Barrel, guide housing and base of an air slide, 500 a year: measured from its front face and bore axis, a piston travels between 18 and 82 mm deep in a 40 mm bore, and each end takes a 41.94 mm cap seated 12.6 mm deep behind a DIN 472 42 x 1.75 circlip. Two guide bushes, 25.4 x 31.75 mm, press in 1.5 mm deep at 36.5 mm each side, and their 19 mm rods end 35 mm deep when extended. It bolts down on 30 x 73, centred 56 mm deep, with 1/4 inch screws from above or 5/16-18 from below and 10 mm keys; sides take 1/4-20 at 30 x 36 round a 25 mm pilot, centred 44 mm back, ends at 73 x 42. Air at 15 bar enters 12.6 to 18 mm from each end by 1/8 NPTF fittings, and switches clip on top.

The switch track and corner rebates run the full length, so a 6063-T6 extrusion gives them for nothing; it is sawn to 100 mm, which is 82 plus 18, and machined from six sides. The barrel is honed and hard anodised for the seal.

The mounting pattern lies on the guide lines. Screws therefore drop through 11.2 mm holes and the 22 mm guide bores, with the rods extended, onto a 12 mm web. That web is tapped 5/16-18 from below for 10 mm, which leaves a whole seat for the 1/4 inch head.

Between cap seat and bush seat 2.8 mm remains: 1.5 x 42/(2 x 2.8) = 11 MPa at 15 bar. A 3 mm passage leads from each port to the space between cap and piston. Ramps of 30 degrees at the mouth and behind the circlip groove lead the cap's seal in, and a 40.8 mm throat keeps the piston seal off the passages' edges.

The model, in CadQuery:

```python
"""Body."""

import math
import cadquery as cq


class Thread:
    def __init__(self, d, pitch, drill):
        self.d, self.pitch, self.drill = d, pitch, drill


UNC_1_4 = Thread(6.35, 1.27, 5.1)  # 1/4-20 UNC
UNC_5_16 = Thread(7.94, 1.411, 6.6)  # 5/16-18 UNC
NPT_1_8 = Thread(10.24, 0.941, 8.7)  # 1/8-27 NPTF, drawn and tapped parallel
TAP_RUN = 2.5  # pitches of drilled hole under a blind thread
MOUTH = 0.35  # chamfer at the mouth of a tapped hole
DRILL_POINT = 140
EDGE = 0.3  # broken edge
SEAL_RAMP = 30  # angle of a lead-in that a seal passes
BORE = 40  # H8, honed and hard anodised
BODY_L, BODY_W, BODY_H = 100, 104, 60
REBATE_W, REBATE_H, REBATE_R = 5.5, 5, 2.5
PROFILE_R = 0.5  # corners of the extrusion
TRACK_MOUTH, TRACK_DEPTH, TRACK_LIP = 12.5, 4, 1  # dovetail for the end-position switches
TRACK_FLOOR = 16
GUIDE_Y = 36.5
GUIDE_WAY_D = 22  # clearance bore behind the guide bush
SEAT_D, SEAT_DEPTH = 42, 12.6  # counterbore for an end cap
SEAT_RAMP = 0.6  # radial width of the cap seal's lead-ins, at the mouth and behind the circlip groove
THROAT_D, THROAT_DEPTH, THROAT_R = 40.8, 16.3, 3  # keeps the piston seal off the passages' edges as it goes in
CLIP_EDGE, CLIP_GROOVE_D, CLIP_GROOVE_W = 3.8, 44.5, 1.85  # groove for a DIN 472 42 x 1.75 circlip
MOUNT_X, MOUNT_PITCH = 56, 30
ACCESS_D = 11.2  # passes the head of a 1/4 inch socket screw
MOUNT_WEB = 12  # metal under that head, which is tightened to 6 N m
MOUNT_THREAD_L = 10  # from below; it ends short of the head's seat
KEYWAY_W, KEYWAY_DEPTH = 10, 3  # crossed keyways in the underside
SIDE_X, SIDE_PITCH_Z = 44, 36
PILOT_D, PILOT_DEPTH = 25, 2
END_PITCH_Z = 42  # tapped holes in the end faces
BODY_THREAD_L = 11
PORT_X, PORT_Y = 15, 17
PORT_THREAD_L, PORT_DEPTH = 9, 11.5
PASSAGE_D, PASSAGE_OFF, PASSAGE_DEPTH = 3, 2, 22  # from each port's floor, off its centre, to its end of the bore
SPARE_X, SPARE_Y = 11, 20
CORNERS = ((-1, -1), (1, -1), (1, 1), (-1, 1))
MOUNT_HOLES = [(MOUNT_X + i * MOUNT_PITCH / 2, j * GUIDE_Y) for i, j in CORNERS]  # x, y
SIDE_HOLES = [(SIDE_X + i * MOUNT_PITCH / 2, j * SIDE_PITCH_Z / 2) for i, j in CORNERS]  # x, z
END_HOLES = [(i * GUIDE_Y, j * END_PITCH_Z / 2) for i, j in CORNERS]  # y, z
TOP_PORTS = [(PORT_X, PORT_Y), (BODY_L - PORT_X, PORT_Y)]  # x, y
TOP_PASSAGES = [(x, y - PASSAGE_OFF) for x, y in TOP_PORTS]
BOTTOM_PORTS = [(SPARE_X, -SPARE_Y), (BODY_L - SPARE_X, SPARE_Y)]  # plugged
BOTTOM_PASSAGES = [(x + way * PASSAGE_OFF, y + way * PASSAGE_OFF) for (x, y), way in zip(BOTTOM_PORTS, (1, -1))]
GUIDE_BUSH = (19.05, 25.4, 31.75)  # 3/4 x 1 x 1-1/4 inch
GUIDE_BUSH_X = 1.5  # below the front face
GUIDE_SEAT_DEPTH = GUIDE_BUSH_X + GUIDE_BUSH[2]


def point_length(d):
    return d / 2 / math.tan(math.radians(DRILL_POINT / 2))


def ramp_length(width):
    return width / math.tan(math.radians(SEAL_RAMP))


def drill_depth(thread, length):
    return math.ceil(length + TAP_RUN * thread.pitch)


def from_below(points):
    """Places (x, y) on the underside, as they lie when it is turned up."""
    return [(x, -y) for x, y in points]


def turned(*profile):
    """A cutter down from the origin, from its half profile (radius, z)."""
    return cq.Workplane("XZ").polyline([(0, 0), *profile]).close().revolve(360, (0, 0, 0), (0, 1, 0))


def drilled_hole(d, depth):
    """A hole that ends in the drill's point."""
    return turned((d / 2, 0), (d / 2, -depth), (0, -depth - point_length(d)))


def tapped_hole(thread, length, depth=None):
    """A thread over its drilled hole, which is flat-bottomed if its depth is given."""
    floor = depth or drill_depth(thread, length)
    tip = floor if depth else floor + point_length(thread.drill)
    return turned(
        (thread.d / 2 + MOUTH, 0),
        (thread.d / 2, -MOUTH),
        (thread.d / 2, -length),
        (thread.drill / 2, -length),
        (thread.drill / 2, -floor),
        (0, -tip),
    )


def cut_at(body, cutter, face, points=((0, 0),)):
    """The body, cut by the cutter at each point of a face."""
    return body.cut(face.pushPoints(points).eachpoint(lambda loc: cutter.val().moved(loc), True))


def body_outline(stock=0.0):
    """Corners (y, z, radius) of the profile; stock lies on the underside and the two sides, which are milled."""
    side, shoulder, top = BODY_W / 2 + stock, BODY_W / 2 - REBATE_W, BODY_H / 2
    ledge = top - REBATE_H
    half = [(shoulder, -top - stock, 0), (shoulder, -ledge, REBATE_R), (side, -ledge, 0), (side, ledge, 0),
            (shoulder, ledge, REBATE_R), (shoulder, top, PROFILE_R), (TRACK_MOUTH / 2, top, PROFILE_R),
            (TRACK_MOUTH / 2, top - TRACK_LIP, PROFILE_R), (TRACK_FLOOR / 2, top - TRACK_DEPTH, PROFILE_R)]
    return half + [(-y, z, r) for y, z, r in reversed(half)]


front = cq.Workplane(cq.Plane((0, 0, 0), (0, 1, 0), (-1, 0, 0)))
rear = cq.Workplane(cq.Plane((BODY_L, 0, 0), (0, 1, 0), (1, 0, 0)))
top = cq.Workplane(cq.Plane((0, 0, BODY_H / 2), (1, 0, 0), (0, 0, 1)))
bottom = cq.Workplane(cq.Plane((0, 0, -BODY_H / 2), (1, 0, 0), (0, 0, -1)))
near = cq.Workplane(cq.Plane((0, -BODY_W / 2, 0), (1, 0, 0), (0, -1, 0)))
far = cq.Workplane(cq.Plane((0, BODY_W / 2, 0), (1, 0, 0), (0, 1, 0)))

corners = body_outline()
body = cq.Workplane("YZ").polyline([(y, z) for y, z, _ in corners]).close().extrude(BODY_L)
for radius in (REBATE_R, PROFILE_R):
    body = (
        body.edges("|X")
        .filter(lambda e: any(r == radius and math.dist((e.Center().y, e.Center().z), (y, z)) < 0.01 for y, z, r in corners))
        .fillet(radius)
    )
body = (
    body.copyWorkplane(rear).hole(BORE)
    .copyWorkplane(rear).pushPoints([(-GUIDE_Y, 0), (GUIDE_Y, 0)]).hole(GUIDE_WAY_D)
)

# cap seats with throats and circlip grooves, and mounting holes, in both ends
clip_end = CLIP_EDGE + CLIP_GROOVE_W
cap_seat = turned(
    (SEAT_D / 2 + SEAT_RAMP, 0),
    (SEAT_D / 2, -ramp_length(SEAT_RAMP)),
    (SEAT_D / 2, -CLIP_EDGE),
    (CLIP_GROOVE_D / 2, -CLIP_EDGE),
    (CLIP_GROOVE_D / 2, -clip_end),
    (SEAT_D / 2 + SEAT_RAMP, -clip_end),
    (SEAT_D / 2, -clip_end - ramp_length(SEAT_RAMP)),
    (SEAT_D / 2, -SEAT_DEPTH),
    (THROAT_D / 2, -SEAT_DEPTH),
    (THROAT_D / 2, -THROAT_DEPTH - THROAT_R),
    (0, -THROAT_DEPTH - THROAT_R),
).faces("<Z").edges().fillet(THROAT_R)
for face in (front, rear):
    body = cut_at(body, cap_seat, face)
    body = cut_at(body, tapped_hole(UNC_1_4, BODY_THREAD_L), face, END_HOLES)
body = (
    body.copyWorkplane(front)
    .pushPoints([(-GUIDE_Y, 0), (GUIDE_Y, 0)])
    .cskHole(GUIDE_BUSH[1], GUIDE_BUSH[1] + 2 * EDGE, 90, GUIDE_SEAT_DEPTH)
)

# mounting holes: with the slide extended, the screws drop through the guide bores into counterbores
body = body.copyWorkplane(top).pushPoints(MOUNT_HOLES).hole(ACCESS_D, BODY_H - MOUNT_WEB)
body = cut_at(body, tapped_hole(UNC_5_16, MOUNT_THREAD_L, MOUNT_WEB), bottom, MOUNT_HOLES)
body = (
    body.copyWorkplane(bottom).moveTo(BODY_L / 2, 0).rect(BODY_L, KEYWAY_W).cutBlind(-KEYWAY_DEPTH)
    .copyWorkplane(bottom).moveTo(MOUNT_X, 0).rect(KEYWAY_W, BODY_W).cutBlind(-KEYWAY_DEPTH)
)

# pilot pocket and mounting holes in each side
for face in (near, far):
    body = body.copyWorkplane(face).pushPoints([(SIDE_X, 0)]).hole(PILOT_D, PILOT_DEPTH)
    body = cut_at(body, tapped_hole(UNC_1_4, BODY_THREAD_L), face, SIDE_HOLES)

# ports, each with its passage toward the bore
for face, ports, passages in ((top, TOP_PORTS, TOP_PASSAGES), (bottom, from_below(BOTTOM_PORTS), from_below(BOTTOM_PASSAGES))):
    body = cut_at(body, tapped_hole(NPT_1_8, PORT_THREAD_L, PORT_DEPTH), face, ports)
    body = cut_at(body, drilled_hole(PASSAGE_D, PASSAGE_DEPTH), face, passages)

result = body
```
